A liner rewind must pull with a steady torque while its drive pulley always runs too fast, so the two are coupled by a slipping face. The pulley offers a flat aluminium face from 22 to 47 mm in diameter; opposite it, a flat stainless disc of 40 mm turns with the rewind shaft. A spring pushes them together with 62 N, adjustable by a nut. Design the lining between them. It should slip at about 0.3 N m, without snatching, at up to 140 rev/min difference for about a tenth of the running time. It runs dry, in a dusty hall. One per machine, 120 a year.

Torque, force and diameters together fix the friction that the lining must have. A ring of 22 to 40 mm uses the whole face that both neighbours share, and its mean radius is 15.5 mm. To slip at 0.3 N m under 62 N it needs a coefficient of 0.3/(62 x 0.0155) = 0.31.

Dry cork on smooth steel is in that range and starts to slide softly. The nut trims out the spread between batches. Pressure is low, 62 N on 876 mm² or 0.07 MPa. The heat is about 4 W while slipping, but only 0.4 W on average at a tenth of the time.

The ring is laser cut from 2 mm sheet. It is glued to the pulley, so all sliding happens against the stainless disc and not against soft aluminium.

CAD program (CadQuery, mm):

```python
"""Friction disc."""

import cadquery as cq

CLUTCH_D = 40
CLUTCH_BORE = 22
LINING_T = 2
d = CLUTCH_D
bore = CLUTCH_BORE
t = LINING_T

result = cq.Workplane("XY").circle(d / 2).circle(bore / 2).extrude(t)
```
